This end fitting joins the upper-arm tube of a welding robot to the housing of its elbow joint and passes up to 204 N m in bending or twist. The aluminium tube is 127 mm outside with a 2.5 mm wall, and ends 6 mm short of the housing's face; that face is 127 mm across, with a 40 mm centring bore, ten 4.5 mm screw holes on a 57 mm circle at 30° steps (none at 0° and 180°) and a 4 mm dowel hole at 105°. A rubber ring of 4 mm cord, 119 mm inside, must seal the seam at a squeeze of one fifth, a bundle of eight wires runs through the middle, and we make 60 arms a year.

Everything here is round about one axis, so it is turned from 6061 bar, which welds to the tube. The joint face is finished and the holes are drilled after welding, so that weld distortion doesn't tilt the elbow.

A 121.6 mm plug enters the 122 mm tube by 6 mm, and a 127 mm collar meets the tube's end flush for the weld. In front of the collar a step, 119 mm across and 3.2 mm long, squeezes the 4 mm cord by a fifth.

A 39.94 mm spigot, 3 mm long, centres the housing, and its 32 mm bore passes the wires. The disc is 12 mm thick, three diameters of M4, because the threads are in aluminium. Ten screws at 6 kN hold 10 × 6 × 0.15 × 28.5 mm = 256 N m by friction, above the 204 N m. The dowel, pressed in here, only sets the angle.

CAD program (CadQuery, mm):

```python
"""Upper arm head."""

from math import cos, radians, sin
import cadquery as cq

LEAD = 0.5  # lead-in chamfer
DOWEL_TIGHT = 0.02  # a dowel's hole is reamed so much under size in the piece that keeps it
SLIP = 0.06  # play of a pilot or a bonded seat, off the shaft
LINK_WALL = 2.5
HEAD_RIM = 6
SEAM_CORD, SEAM_GAP = 4, 3.2  # the black rings at both ends of the upper arm, squeezed by a fifth
LINK_ANGLES = [a for a in range(0, 360, 30) if a % 180]  # ten screws; 0 and 180 degrees stay free
DOWEL_ANGLE = 105

# the medium joint's port
port_d, pilot = 127, 40
out_pcd, m = 57, 4


def polar(r, angle):
    return (r * cos(radians(angle)), r * sin(radians(angle)))


ARM_HEAD_L = 12

bore_r = (pilot - 8) / 2
pilot_r = (pilot - SLIP) / 2
seam_r = port_d / 2 - SEAM_CORD
rim_r = port_d / 2
inside_r = (port_d - 2 * LINK_WALL - 0.4) / 2

# (radius, z) points of the turned contour
contour = [
    (bore_r, -3 + LEAD),
    (bore_r + LEAD, -3),
    (pilot_r - LEAD, -3),
    (pilot_r, -3 + LEAD),
    (pilot_r, 0),
    (seam_r, 0),  # the step that takes the black ring
    (seam_r, SEAM_GAP),
    (rim_r - LEAD, SEAM_GAP),
    (rim_r, SEAM_GAP + LEAD),
    (rim_r, HEAD_RIM),
    (inside_r, HEAD_RIM),
    (inside_r, ARM_HEAD_L - 1),
    (inside_r - 1, ARM_HEAD_L),
    (bore_r + LEAD, ARM_HEAD_L),
    (bore_r, ARM_HEAD_L - LEAD),
]

head = cq.Workplane("XZ").polyline(contour).close().revolve(360, (0, 0), (0, 1))

screw_holes = (
    cq.Workplane("XY")
    .pushPoints([polar(out_pcd / 2, a) for a in LINK_ANGLES])
    .circle(m / 2)
    .extrude(ARM_HEAD_L)
)
dowel_hole = (
    cq.Workplane("XY")
    .pushPoints([polar(out_pcd / 2, DOWEL_ANGLE)])
    .circle((m - DOWEL_TIGHT) / 2)
    .extrude(ARM_HEAD_L)
)

result = head.cut(screw_holes).cut(dowel_hole)
```
